- Drives the hollow input of a robot's waist reducer from a motor beside it; cables pass through the middle.
- Datum: top face of the reducer's input flange, heights upward on the axis.
- Flange: 92 mm across, with a spigot 64 mm across and 6 mm high, and six M5 threads on an 81 mm circle.
- Pinion: 30 teeth, module 1.5, 20°, from –1 to 16 mm high, 97.5 mm from the axis.
- A 65 × 85 × 10 mm ball bearing steadies the upper end, from 27 to 37 mm. Its inner ring's shoulder is 71 mm across.
- A fixed sleeve 55 mm across runs through the whole length.
- Peak torque 38 N m, 1,250 rpm, in grease.
- Room: 176 mm across at the teeth.
- Yearly need: 1,000.

Centres of 97.5 mm and a 30-tooth pinion call for 100 teeth. At 38 N m the tooth force is 38 / 0.075 = 507 N. On a 15 mm face, root bending is about 507 / (15 × 1.5 × 0.45) = 50 MPa, so wear decides the material: 16MnCr5, hobbed and case-hardened.

One turned blank carries gear, neck and bearing seat, so these share an axis. The 64 mm recess is 7 mm deep and clears the spigot's end by 1 mm. The neck is 70 mm across, inside the bearing's 71 mm shoulder, and leaves room for the M5 heads. The 57 mm bore stays 1 mm clear of the sleeve all round. Recess and bearing seat are ground after hardening.

Six 20 mm holes between the screws lighten the web. They leave 7 mm of rim under the tooth roots.

The part in CadQuery (millimetres):

```python
"""Centre gear."""

import math
import cadquery as cq

EDGE_BREAK = 0.4
NIP = 0.004  # k5: a small bearing's inner ring is pressed on; its outer ring slides into an H7 bore
CLEAR = {3: 3.4, 4: 4.5, 5: 5.5, 6: 6.6, 8: 9, 10: 11, 16: 18}
J1_MODULE = 1.5
J1_GEAR_TEETH = 100
J1_GEAR_Z = 189
J1_GEAR_W = 15
SLEEVE_D = 55
CENTRE_BEARING_Z = 216
J1_BACKLASH = 0.08


def polar(r, angle):
    return r * math.cos(math.radians(angle)), r * math.sin(math.radians(angle))


def flank(module, teeth, backlash):
    """One flank of a 20 degree involute tooth: (radius, degrees from the tooth's middle), from root to tip."""
    pitch, pressure = module * teeth / 2, math.radians(20)
    base, root, tip = pitch * math.cos(pressure), pitch - 1.25 * module, pitch + module
    half = (module * math.pi / 2 - backlash) / (2 * pitch) + math.tan(pressure) - pressure
    radii = [root + (tip - root) * (k / 4) ** 1.5 for k in range(5)]
    return [(r, math.degrees(half - math.tan(math.acos(base / r)) + math.acos(base / r))) for r in radii]


def gear_outline(sketch, module, teeth, backlash=J1_BACKLASH):
    """Draws a spur gear's outline, with a tooth on +x."""
    side = flank(module, teeth, backlash)
    (root, root_half), (tip, tip_half) = side[0], side[-1]
    sketch = sketch.moveTo(*polar(root, -root_half))
    for turn in (360 * k / teeth for k in range(teeth)):
        rising = [polar(r, turn - a) for r, a in side]
        falling = [polar(r, turn + a) for r, a in reversed(side)]
        sketch = (
            sketch.spline(rising[1:], includeCurrent=True)
            .threePointArc(polar(tip, turn), polar(tip, turn + tip_half))
            .spline(falling[1:], includeCurrent=True)
            .threePointArc(polar(root, turn + 180 / teeth), polar(root, turn + 360 / teeth - root_half))
        )
    return sketch.close()


GEAR_PILOT = 6
tip_r = J1_MODULE * (J1_GEAR_TEETH + 2) / 2
hub_r = 70 / 2
seat_r = 65 / 2 + NIP
pilot_r = 64 / 2
bore_r = (SLEEVE_D + 2) / 2
pilot_z = GEAR_PILOT + 1
shoulder_z = CENTRE_BEARING_Z - J1_GEAR_Z
top_z = shoulder_z + 10

# The turned blank, a half section (r, z) with its edges broken
blank = (
    cq.Workplane("XZ")
    .polyline([
        (tip_r - EDGE_BREAK, 0),
        (tip_r, EDGE_BREAK),
        (tip_r, J1_GEAR_W - EDGE_BREAK),
        (tip_r - EDGE_BREAK, J1_GEAR_W),
        (hub_r, J1_GEAR_W),
        (hub_r, shoulder_z - EDGE_BREAK),
        (hub_r - EDGE_BREAK, shoulder_z),
        (seat_r, shoulder_z),
        (seat_r, top_z - EDGE_BREAK),
        (seat_r - EDGE_BREAK, top_z),
        (bore_r + EDGE_BREAK, top_z),
        (bore_r, top_z - EDGE_BREAK),
        (bore_r, pilot_z + EDGE_BREAK),
        (bore_r + EDGE_BREAK, pilot_z),
        (pilot_r, pilot_z),
        (pilot_r, EDGE_BREAK),
        (pilot_r + EDGE_BREAK, 0),
    ])
    .close()
    .revolve(360, (0, 0), (0, 1))
)

# The tooth spaces
spaces = gear_outline(
    cq.Workplane("XY").circle(J1_MODULE * (J1_GEAR_TEETH / 2 + 3)), J1_MODULE, J1_GEAR_TEETH
).extrude(J1_GEAR_W)

# Screw holes, then lightening holes
result = (
    blank.cut(spaces)
    .copyWorkplane(cq.Workplane("XY", origin=(0, 0, J1_GEAR_W)))
    .polarArray(81 / 2, 0, 360, 6)
    .hole(CLEAR[5])
    .polarArray(112 / 2, 30, 360, 6)
    .hole(20)
)
```
